A floor robot's front bumper is an arc-shaped shell, open underneath. This part closes that opening and ties the shell together. Measured from the robot's centre at floor level, with the front at −y, the shell's inner wall has a radius of 153 mm and its lower edge is at z = 11. The shell's ends are 65.5° each side of the nose, measured to the outside of their 2 mm walls, with inside corners of 5 mm radius. Three shell bosses, 5.2 mm across with 1.8 mm pilot holes, end at z = 15, on a radius of 146 mm at the nose and 57° to each side.

The bumper moves back 4 mm and rocks 1°. The body behind has a radius of 135 mm; ahead of y = −97 its underside slopes up from radius 126 at z = 10 to radius 135 at z = 20. Behind that line the raised edge comes down again, from z = 19.4 at y = −97 to z = 10 at y = −88.5. At the nose a 4.7 mm screw boss of the roller fork stands out of the slope, and reaches forward to y = −131.4. Nothing may hang below z = 10. Someone may lift the 13 N robot by this edge. 100,000 are needed a year.

The part is a flat arc that follows the shell with a 0.25 mm gap, moulded in ABS and gated at the nose. It is 2 mm thick, from z = 12 to 14. A lip along the outer edge reaches down to z = 10.6, which stiffens the arc.

At the front the inner edge is at radius 135.6 mm, because the sloping body leaves room above it when the bumper moves back. At full travel it is then at y = −131.6, only 0.2 mm ahead of the roller fork's boss. Beside the full-width body, behind y = −99, it is cut back to 142.5 mm, which leaves 7.5 mm for travel and rocking. The cut-back starts 2 mm ahead of the line where the body's raised edge begins to come down. With 4 mm of travel and 1° of rock together, the rear corners of the front part move back 5.7 mm to y = −93.3, where the body's underside is at z = 15.3, 1.3 mm above the arc's top. With a cut-back from y = −97, they would reach y = −91.3, where the underside is at z = 13.1, and strike it 0.9 mm below the arc's top.

Three pads rise to z = 15 and meet the bosses, so the screws clamp solid plastic. Recesses 1.4 mm deep take most of each 1.8 mm screw head, and the head stays 1 mm above the lip's lower edge. The underside also has small round dimples and a shallow slot.

The part in CadQuery (millimetres):

```python
"""Bumper rim."""

import math
import cadquery as cq

WALL = 2.0
DRAFT = 1.0
SMALL_CLEAR = 2.4
SIDES = (1, -1)  # left, right
BELLY = 10
BUMPER_R = 155
BUMPER_HALF = 65.5
BUMPER_LOW = 11
RIM_Z, RIM_IN, RIM_CUT_R, RIM_CUT_Y, RIM_SEAT = 12, 135.6, 142.5, -99, 15
RIM_SCREW_R, RIM_SCREW_ANGLES, RIM_MARK_R, RIM_MARKS = 146, (-57, 0, 57), 143, [(11, 9), (19, 9), (30.5, 9), (38, 5)]


def polar(r, angle, about=(0, 0)):
    return about[0] + r * math.cos(math.radians(angle)), about[1] + r * math.sin(math.radians(angle))


def level(z):
    return cq.Workplane("XY", origin=(0, 0, z))


RIM_SCREWS = [polar(RIM_SCREW_R, a - 90) for a in RIM_SCREW_ANGLES]


def bumper_plan(inset, z):
    """Bounds the bumper's ends and rounds their corners."""
    r, reach = 7 - inset, BUMPER_R - 6.4
    centre = polar(reach, BUMPER_HALF - 90 - math.degrees(math.asin(7 / reach)))
    end, corner, out = (polar(r, BUMPER_HALF + a, centre) for a in (0, -45, -90))
    inner, far = polar(-reach / 2, BUMPER_HALF - 90, end), polar(-BUMPER_R, BUMPER_HALF, out)
    flip = lambda p: (-p[0], p[1])
    return (
        level(z)
        .moveTo(*end)
        .threePointArc(corner, out)
        .lineTo(*far)
        .lineTo(*flip(far))
        .lineTo(*flip(out))
        .threePointArc(flip(corner), flip(end))
        .lineTo(*flip(inner))
        .lineTo(*inner)
        .close()
    )


r, top = BUMPER_R - WALL - 0.25, RIM_Z + WALL

relief = (
    level(BELLY)
    .circle(RIM_CUT_R)
    .extrude(RIM_SEAT - BELLY)
    .intersect(
        cq.Workplane("XY", origin=(0, RIM_CUT_Y, BELLY))
        .box(2 * BUMPER_R, -RIM_CUT_Y, RIM_SEAT - BELLY, centered=(True, False, False))
    )
)

rim = (
    cq.Workplane("XZ")
    .polyline([
        (RIM_IN, RIM_Z),
        (r - 2.2, RIM_Z),
        (r - 1.3, BUMPER_LOW - 0.4),
        (r - 0.1, BUMPER_LOW - 0.4),
        (r, top),
        (RIM_IN, top),
    ])
    .close()
    .revolve(360, (0, 0, 0), (0, 1, 0))
    .intersect(bumper_plan(WALL + 0.3, top).extrude(BELLY - top, taper=DRAFT))
    .cut(relief)
    .union(level(top).pushPoints(RIM_SCREWS).circle(6.8 / 2).extrude(RIM_SEAT - top))
    .cut(level(RIM_Z).pushPoints(RIM_SCREWS).circle(4.8 / 2).extrude(1.4))
    .cut(level(RIM_Z).pushPoints(RIM_SCREWS).circle(SMALL_CLEAR / 2).extrude(RIM_SEAT - RIM_Z))
)
for a, d in RIM_MARKS:
    places = [polar(RIM_MARK_R, s * a - 90) for s in SIDES]
    rim = rim.cut(level(RIM_Z).pushPoints(places).circle(d / 2).extrude(0.7))
rim = rim.cut(level(RIM_Z).center(0, -RIM_IN - 1.7).rect(15, 1).extrude(0.6))

result = rim
```
